- Underside of a toy's dart launcher; the player slides it on and off by hand.
- Datum: x along the line of fire, y left, z = 0 at the underside.
- Cradle: two rails, tops at z = 0, 1.6 thick, x −66 to −40. Their outer edges are at y = ±12.5. Between them lies a tub, open at the top, that takes up y ±10 from x = −66 to −9. All of it is ABS. The launcher comes on from the front.
- Deck: meets at z = 8. Outline (47, ±17), (36.6, ±17), (36.6, ±33.4), (−60, ±27), (−101, 27), (−101, −15), (−73.4, −15), (−73.4, −27). Corner radii: 2 at (47, ±17), 15 at (36.6, ±33.4), 3 at x = −101 and at (−73.4, −27).
- Its 2.2 mm screws: (47.5, ±16.5), (−46, ±24), (−75.6, −22.4), (−103.2, −4), (−103.2, 22.4).
- Six 0.9 mm leads enter from below near (−76, 19), and get pulled.
- A lifting blade pushes up and slides across the underside between x = 15 and 28.
- Load: 10 N when the toy is lifted by its launcher.
- 100,000 a year.

Changing launchers by hand needs a fit that guides, stops and holds. Two ribs run along the rails and end in walls that stop on the rails' front ends. Four lips reach under the rails with 0.12 mm of play. Each lip lies below a window in the floor, so the mould forms it without a slide.

The catch is a tongue cut out of the 2.2 mm floor, 8 mm wide, with a 0.7 mm barb that drops behind the cradle. The barb's lead-in lies at 27° and its holding face at 30°. ABS rubs on ABS at about 0.6, an angle of 31°. Bending the tongue up by 0.7 mm takes 6.8 N on the way on and 7.7 N on the way off, so I estimate 6.8 × tan 58° = 11 N to click on and 7.7 × tan 61° = 14 N to pull off, still to be tested. A holding face at 50° would take 8.6 × tan 81° = 54 N, which is too much for a child's hand.

The leads come up through a 4.4 mm hole and weave round two posts, which take a pull before it reaches any solder.

Ahead of the rails the underside is flat, and the lifting blade slides across a full 2.2 mm of floor. A peg there would mate with nothing, and a pocket over its root would leave only 0.4 mm.

ABS is stiff enough for a shallow tray, and lets the tongue bend by under 1 %.

The part in build123d (millimetres):

```python
"""Launcher base."""

import math
from build123d import *

WALL = 1.6
DRAFT = 1
DEEP_DRAFT = 0.55       # posts and bores
COVE = WALL / 2         # radius of the inside corners between walls
ROOT = 0.5              # and of the roots of posts
PILOT = 1.7
CLEAR = 2.4
BOSS = 4.6
CRADLE_ENDS = (-66, -9)
CRADLE_W = 10
RAIL_END, RAIL_W, RAIL_T, HOOKS = -40, 2.5, 1.6, [(-64.5, -57.5), (-47.5, -40)]       # either launcher of the set slides onto the cradle's rails
TONGUE, BARB = (-69.5, -51, 8), 0.7                                  # the catch in the base's floor: tip, root, width
PLAN = [(47, 17, 2), (36.6, 17), (36.6, 33.4, 15), (-60, 27)]
TAIL = [(-101, 27, 3), (-101, -15, 3), (-73.4, -15), (-73.4, -27, 3)]       # the rear, cut back on the right
BASE_H = 8
BASE_WALL = 2.2
DECK_SCREWS = [(47.5, 16.5), (47.5, -16.5), (-46, 24), (-46, -24)]
FEED_SCREWS = [(-75.6, -22.4), (-103.2, -4), (-103.2, 22.4)]
BASE_LEADS = (-76, 19)
LEAD_HOLE = 4.4
RELIEF_Y = 13
RELIEF_BEND = 3.5
SUB = Mode.SUBTRACT


def set_in(points, inset):
    """For each corner, counterclockwise: its place when set in by inset, the point as given, the ways in and out, and the turn."""
    if sum(a[0] * b[1] - a[1] * b[0] for a, b in zip(points, points[1:] + points[:1])) < 0:
        points = points[::-1]
    corners = [Vector(p[0], p[1]) for p in points]
    for k, (corner, point) in enumerate(zip(corners, points)):
        come, go = (corner - corners[k - 1]).normalized(), (corners[(k + 1) % len(corners)] - corner).normalized()
        turn = math.atan2(come.cross(go).Z, come.dot(go))
        yield corner + Vector(0, 0, 1).cross(come + go).normalized() * (inset / math.cos(turn / 2)), point, come, go, turn


def outline(points, inset=0, least=0.3):
    """A face through corners (x, y) or (x, y, radius), set in by inset; no radius shrinks under least."""
    stops, edges = [], []
    for corner, point, come, go, turn in set_in(points, inset):
        left = Vector(0, 0, 1).cross(come + go).normalized()
        radius = max(point[2] - inset * math.copysign(1, turn), least) if len(point) > 2 else 0
        reach = radius * abs(math.tan(turn / 2))
        crown = corner + left * math.copysign(radius / math.cos(turn / 2) - radius, turn)
        stops.append((corner - come * reach, crown if radius else None, corner + go * reach))
    for (start, crown, end), (following, _, _) in zip(stops, stops[1:] + stops[:1]):
        edges += [Edge.make_three_point_arc(start, crown, end)] if crown is not None else []
        edges.append(Edge.make_line(end, following))
    return Face(Wire(edges))


def both_sides(points):
    """Corners on one side of the X axis, followed by their mirror images."""
    return [*points, *((p[0], -p[1], *p[2:]) for p in reversed(points) if p[1])]


def block(x0, x1, y0, y1, radius=0):
    return outline([(x, y, radius) if radius else (x, y) for x, y in ((x0, y0), (x1, y0), (x1, y1), (x0, y1))])


def discs(points, d):
    return [Pos(*p) * Face(Wire.make_circle(d / 2)) for p in points]


def disc(d, at=(0, 0)):
    return discs([at], d)[0]


def prism(face, z0, z1, draft=DRAFT, on=Plane.XY):
    """The face extruded from z0 to z1, narrowing toward z1 by the draft."""
    solid = extrude(face, abs(z1 - z0), dir=(0, 0, 1), taper=draft, mode=Mode.PRIVATE).solid()
    return on.location * Pos(0, 0, z0) * (solid if z1 > z0 else solid.mirror(Plane.XY))


def pad(faces, z0, z1, draft=DRAFT, on=Plane.XY, mode=Mode.ADD):
    """Adds a drafted extrusion of each face to the piece being built."""
    add([prism(face, z0, z1, draft, on) for face in (faces if isinstance(faces, list) else [faces])], mode=mode)


def pocket(faces, mouth, floor, draft=DRAFT, on=Plane.XY):
    pad(faces, mouth, floor, draft, on, SUB)


def cove(part, z, radius=COVE):
    """Rounds the edges of the piece being built that lie at the height z."""
    fillet([edge for edge in part.edges() if all(abs((edge @ t).Z - z) < 0.01 for t in (0, 0.5, 1))], radius)


def rooted(rib, z):
    """A rib or a post that stands at the height z, with a fillet round its root."""
    ground = prism(disc(400), z - 1, z, 0)
    body = ground.fuse(rib).clean()
    top = body.faces().filter_by_position(Axis.Z, z - 0.01, z + 0.01).sort_by(SortBy.AREA)[-1]
    return (body.fillet(ROOT, top.inner_wires()[0].edges()) - ground).solid()


def holes(points, d, z0, z1, on=Plane.XY):
    pocket(discs(points, d), z0, z1, 0, on)


def bores(points, d, mouth, floor, on=Plane.XY):
    """Deep holes, d across at the mouth, that narrow with their core pins."""
    pocket(discs(points, d), mouth, floor, DEEP_DRAFT, on)


RELIEF_POSTS = [(BASE_LEADS[0] - k * RELIEF_BEND, RELIEF_Y) for k in (1, 3)]
BASE_PLAN = [*PLAN, *TAIL, *both_sides(PLAN)[len(PLAN):]]

with BuildPart() as base:
    pad(outline(BASE_PLAN), BASE_H, 0)
    pocket(outline(BASE_PLAN, BASE_WALL, 1.4), BASE_H, BASE_WALL)
    cove(base, BASE_WALL, BASE_WALL / 2)
    pad(discs([*DECK_SCREWS, *FEED_SCREWS], BOSS + 0.8), BASE_H, 0)
    bores([*DECK_SCREWS, *FEED_SCREWS], PILOT + 0.05, BASE_H, 1.1)
    # Two ribs run along the cradle's rails and stop on their ends; four lips reach under them, each below a window for its steel
    inner, outer, under = CRADLE_W + 0.3, CRADLE_W + RAIL_W + 0.15, -RAIL_T - 0.12
    for way in (1, -1):
        rib = [(HOOKS[0][0], outer), (RAIL_END + 0.02, outer), (RAIL_END + 0.02, inner), (RAIL_END + WALL, inner), (RAIL_END + WALL, outer + WALL),
               (HOOKS[0][0], outer + WALL)]
        pad(outline([(x, way * y) for x, y in rib]), 0, under - WALL, 0)
        for x0, x1 in HOOKS:
            pad(outline([(x0, way * (outer + 0.1)), (x0 + 1, way * inner), (x1 + 0.1, way * inner), (x1 + 0.1, way * (outer + 0.1))]), under, under - WALL, 0)
            pocket(block(x0 - 0.3, min(x1 + 0.4, RAIL_END + 0.02), way * (inner - 0.3), way * outer), BASE_WALL, 0, 0)
    # A tongue clicks behind the cradle; its holding face leans at 30 degrees, so that a child can pull it off
    (tip, root, wide), catch = TONGUE, CRADLE_ENDS[0] - 0.03
    pocket((block(tip - 1.1, root, -wide / 2 - 1.1, wide / 2 + 1.1) - block(tip, root + 1, -wide / 2, wide / 2)).faces()[0], BASE_WALL, 0, 0)
    pad(outline([(catch, 0), (catch - BARB / math.tan(math.radians(30)), -BARB), (tip + 1.6, -BARB), (tip + 0.2, 0)]), 1 - wide / 2, wide / 2 - 1, 0, Plane.XZ)
    holes([BASE_LEADS], LEAD_HOLE, 0, BASE_WALL)
    # Two posts take the pull on the leads off their solder joints, and the deck keeps the leads on them
    add([rooted(prism(face, BASE_WALL, BASE_H - 0.1, DEEP_DRAFT), BASE_WALL) for face in discs(RELIEF_POSTS, BOSS)])
    bores(RELIEF_POSTS, CLEAR, BASE_H, BASE_WALL)

result = base.part
```
